Bearing for the hand-turned joint between a prosthetic arm and its socket. The joint moves a few dozen times a day, slowly, and cannot be relied on to get grease.

Heights are from the underside of the outer ring:

- Inner journal: 51.9 mm diameter, aluminium, up to 3.8 mm.
- Outer ring: bore 55 mm from 0 to 2.5 mm, then a 59.5 mm counterbore above that ledge.
- A retaining ring, 59.2 mm outside, is fixed to the journal with its face at 3.8 mm. It must run on this part, not on the outer ring.
- A plate with a 54.8 mm bore, 2 mm thick, closes the outer ring from below, at 0. A shoulder of the journal lies against its underside, at -2 mm, and takes any push toward the socket.
- Worst load: 37 N m of tilt, when someone leans on the hand of the straight arm.
- End play of about 0.1 mm.
- Quantity: 200 a year.

Acetal runs dry on aluminium, so the bush is turned from acetal tube in one piece that takes both radial load and the thrust of the retaining ring.

The sleeve has a 52 mm bore, 0.1 mm over the journal, and measures 54.95 mm outside, so it drops into the outer ring by hand. It starts 0.1 mm above the closing plate, so its end takes no thrust.

A flange 59 mm across and 1.2 mm thick lies on the ledge. Its top is at 3.7 mm, which leaves the 0.1 mm of end play under the retaining ring. Under 37 N m the flange's rim sees roughly 15 MPa, taking one side only as loaded; acetal stands that for a short push.

The bore has 0.3 mm chamfers to lead it over the journal.

The model, in build123d:

```python
"""Rotator bush. z = 0 is the elbow axis, 57 mm below the underside of the outer ring."""

from build123d import *

RING_FOOT = 57
RING_BORE, RING_LEDGE = 55, 59.5
JOURNAL_D = 52
BUSH_FLANGE_D = 59
BUSH_FLANGE_T = 1.2


def half_section(*corners):
    """The section of a turned piece, from (diameter, z) or (diameter, z, chamfer)."""
    spots, points = [Vector(c[0] / 2, 0, c[1]) for c in corners], []
    for k, (corner, spot) in enumerate(zip(corners, spots)):
        ends = (spots[k - 1], spots[(k + 1) % len(spots)])
        points += [spot + (end - spot).normalized() * corner[2] for end in ends] if len(corner) > 2 else [spot]
    return Face(Wire.make_polygon(points))


top, outside = RING_LEDGE + BUSH_FLANGE_T, RING_BORE - 0.05
with BuildPart() as bush:
    revolve(half_section((JOURNAL_D, RING_FOOT + 0.1, 0.3), (outside, RING_FOOT + 0.1, 0.3), (outside, RING_LEDGE), (BUSH_FLANGE_D, RING_LEDGE), (BUSH_FLANGE_D, top), (JOURNAL_D, top, 0.3)), Axis.Z)

result = bush.part
```
